In a robot's forked wrist, one side of the swinging housing is held by its reducer. The other side needs a pivot, fixed in the fork's prong, that also carries a drive shaft through its middle at up to 5,000 rpm. Distances run outward along the swing axis from the wrist centre. The housing holds a 40 x 52 x 7 ball bearing from 22 to 29. The prong has a 52.04 mm bore from 30.5 to 38, then a face at 38 with eight M3 threads on a 61 mm circle, in a 68.6 mm pocket. The shaft runs in two 8 x 22 x 7 bearings, with a mitre gear inside the housing and a belt pulley outside, beyond 55. The pivot takes about 400 N across the axis. The reducer alone must place the housing lengthwise, and the pivot must come out for service. 400 are made each year.

All the working faces are round and share one axis, so I turn it from 6061-T6 and drill the flange afterwards. It goes in from outside: a 68 mm flange, 6 mm thick, lies on the prong's face, a 52 mm step centres it, and a 39.98 mm spigot enters the housing's bearing.

That spigot slides, and the shoulder behind it stops 0.3 mm short of the bearing, so the pivot can't push the housing against its reducer. A press fit would also have to be driven home through the balls.

The two shaft bearings sit at the ends, from 24 to 31 and from 46 to 53. That is nearly as far apart as the length allows, and it supports the overhung gear and pulley. A 19 mm bore between them leaves a shoulder for each outer ring. Two M4 threads on the screw circle take jacking screws, which press on the prong and draw the part out.

The part in CadQuery (millimetres):

```python
"""Trunnion. Screwed into the far prong; the cross shaft turns in it. It slides into the wrist's bearing, as J5's reducer alone places the wrist along the axis."""

import math
import cadquery as cq

PRESS = 0.01  # k5 and N7 seats of bearings and dowels
SLIP = 0.02  # play of the spigot in the housing's bearing
M3_CLEAR = 3.4


def polar(r, angle):
    return r * math.cos(math.radians(angle)), r * math.sin(math.radians(angle))


def circle_of(pcd, count, start=0):
    return [polar(pcd / 2, start + 360 * k / count) for k in range(count)]


G14_D = 68
G14_PCD = 61
G14_BODY = 52
B6808 = (40, 52, 7)
B608 = (8, 22, 7)


def flange_holes(pcd):
    """The eight screw holes of a size 14 flange, which this part shares."""
    return circle_of(pcd, 8, 22.5)


FORK_GAP = 30.5
FORK_LEDGE = 38
WRIST_HALF = 29
CROSS_BEARINGS = (24, 46)
TRUNNION_T = 6
JACK_HOLES = circle_of(G14_PCD, 2)  # M4, to draw the trunnion


def steps(z, *lands):
    """Corners (diameter, z) of a stepped outline that starts at z; each land is (diameter, z of its end)."""
    starts = [z, *(end for _, end in lands)]
    return [p for start, (d, end) in zip(starts, lands) for p in ((d, start), (d, end))]


def profile(outside, inside, edge=0.4):
    """Half section of a round piece in the XZ plane, from corners (diameter, z); square outer corners are chamfered."""
    ring = [cq.Vector(d / 2, z) for d, z in [*outside, *inside[::-1]]]
    points = []
    for before, p, after in zip(ring[-1:] + ring, ring, ring[1:] + ring[:1]):
        a, b = p - before, after - p
        c = min(edge, 0.4 * a.Length, 0.4 * b.Length)
        square = a.normalized().cross(b.normalized()).z > 0.99
        points += [p - a.normalized() * c, p + b.normalized() * c] if square and c > 0.1 and p.x > 0 else [p]
    return cq.Workplane("XZ").polyline([(p.x, p.y) for p in points]).close()


near, far = CROSS_BEARINGS
start, end = WRIST_HALF - B6808[2], far + B608[2]
trunnion = (
    profile(
        steps(start, (B6808[0] - SLIP, WRIST_HALF + 0.3), (43, FORK_GAP + 0.5), (G14_BODY, FORK_LEDGE), (G14_D, FORK_LEDGE + TRUNNION_T), (30, end)),
        steps(start, (B608[1] - PRESS, near + B608[2]), (19, far), (B608[1] - PRESS, end)),
    )
    .revolve(360, (0, 0, 0), (0, 1, 0))
    .copyWorkplane(cq.Workplane("XY", origin=(0, 0, end)))
    .pushPoints(flange_holes(G14_PCD))
    .hole(M3_CLEAR, end - FORK_LEDGE)
    .pushPoints(JACK_HOLES)
    .hole(4, end - FORK_LEDGE)
)

result = trunnion
```
